Pulled by hand with up to 700 N at 690 mm from the lever's pivot, this is the long arm of a bench shear, wanted 2,000 times a year. It lies in a slot of the lever's hub piece, 28.1 mm wide and 5 mm deep, whose walls take the pull: the front one runs from 42 to 129 mm from the pivot, the rear one from 42 to 80 mm; two M10 threads in the slot's floor, at 77 and 112 mm on its centre line, hold it down. A rubber grip is pushed over the free end, and the parts see oil, dust and rough handling.

Flat bar on edge suits this load: the pull acts across the width, where the bar is stiff, and the slot can hold both edges. I take 28 × 8 mm bar, 0.1 mm narrower than the slot, and saw it to 713 mm. It starts 42 mm from the pivot and ends at 755 mm, which puts the hand's centre at 690 mm.

Where the bar leaves the slot, the moment is 700 N × 561 mm = 393 N m. With a section modulus of 8 × 28²/6 = 1,045 mm³ that is 376 MPa, above the yield of S355. Tempered 42CrMo4 bar carries it and needs no heat treatment afterwards.

The two holes are 11 mm, loose on M10 screws, so the slot walls take the pull and the screws only clamp. They sit on the centre line, where bending is least. Even with the full moment at the upper hole, the stress is about 410 MPa. Drilling in a jig and powder coating finish it. The 87 mm that lie in the slot are masked, and oiled instead: powder adds some 0.07 mm to each edge, 0.14 mm in all, and the slot leaves only 0.1 mm.

The model, in OpenSCAD:

```openscad
// Handle.

$fn = 96;
eps = 0.01;

SCREW_HOLE = 11;
HANDLE_W = 28;
HANDLE_T = 8;
HANDLE_R = 0.5;
HANDLE_L = 713;
HANDLE_X = 5;
HANDLE_Y = 42;  // the bar's lower end, from the lever's pivot, which is the origin
HANDLE_SCREWS = [[HANDLE_X, 77], [HANDLE_X, 112]];

module handle() {
    difference() {
        translate([HANDLE_X, HANDLE_Y + HANDLE_L, HANDLE_T / 2])
            rotate([90, 0, 0])
                linear_extrude(HANDLE_L)
                    offset(r = HANDLE_R)
                        square([HANDLE_W - 2 * HANDLE_R, HANDLE_T - 2 * HANDLE_R], center = true);
        for (p = HANDLE_SCREWS)
            translate([p[0], p[1], -eps])
                cylinder(h = HANDLE_T + 2 * eps, d = SCREW_HOLE);
    }
}

handle();
```
